A small ball bearing, type 624, serves as the latch roller of a breaker. It hangs on one side of a 4 mm steel arm, and something has to hold it there.

From the outside in, the stack is: bearing, 5 mm wide with a 4 mm bore; washer, 0.8 mm; arm, 4 mm with a 4 mm hole; then a low M4 lock nut, 5 mm high. The bearing's inner ring is 6.9 mm across, and only that ring may be touched, or the roller drags. Up to 200 N acts across the roller's middle. Everything runs in oil. The fitter can reach the outer end only with a thin spanner, and the nut needs real torque. 1,000 a year.

This is a fitted screw: a plain 4 mm shank that the bearing and arm sit on, with a thread only where the nut needs it. The load acts 3.3 mm from the arm's face, so the shank bends with 200 × 3.3 = 660 N mm, or 105 MPa. Free-cutting steel bears that, and it turns quickly from bar.

The stack is 9.8 mm. The shank stays plain for 8.8 mm, so the full section reaches 3 mm into the arm, past the point of greatest bending. The M4 thread starts there, 1 mm short of the nut's seat, so the nut can always clamp. It ends 6 mm beyond the arm, 1 mm past the nut.

The head is 6.5 mm across, less than the 6.9 mm inner ring, so it can't rub on the outer one. It is 3 mm high with two flats 5.5 mm apart for the spanner, which hold it against the lock nut's drag.

The model, in OpenSCAD:

```openscad
// Roller pin. A fitted screw; its head bears on the roller's inner ring, and has flats to hold it against its lock nut.

$fn = 96;
eps = 0.01;

ROLLER_BORE = 4;
ROLLER_T = 5;
ROLLER_RING_D = 6.9;
ROLLER_THREAD = 7;
ROLLER_HEAD_H = 3;
ROLLER_FLATS = 5.5;
CRADLE_T = 4;
WASHER_T = 0.8;  // M4
ROLLER_GRIP = ROLLER_T + WASHER_T + CRADLE_T;

r = ROLLER_BORE / 2;
head = ROLLER_RING_D / 2 - 0.2;
end = -ROLLER_GRIP - ROLLER_THREAD + 1;
head_fillet = 0.4;
end_chamfer = 0.5;

// What two spanner flats take off a round.
module beside_flats(d, flats) {
    for (side = [-1, 1])
        translate([0, side * (flats + d) / 2])
            square([d + 2 * eps, d], center = true);
}

// Half the section of the pin, (radius, z), to revolve about z.
module pin_section() {
    polygon(concat(
        [[0, end], [r - end_chamfer, end], [r, end + end_chamfer], [r, 0], [head, 0]],
        [for (i = [0 : $fn / 4])
            let (a = i * 360 / $fn)
            [head - head_fillet + head_fillet * cos(a),
             ROLLER_HEAD_H - head_fillet + head_fillet * sin(a)]],
        [[0, ROLLER_HEAD_H]]
    ));
}

difference() {
    rotate_extrude() pin_section();
    translate([0, 0, -eps])
        linear_extrude(ROLLER_HEAD_H + 2 * eps)
            beside_flats(2 * head, ROLLER_FLATS);
}
```
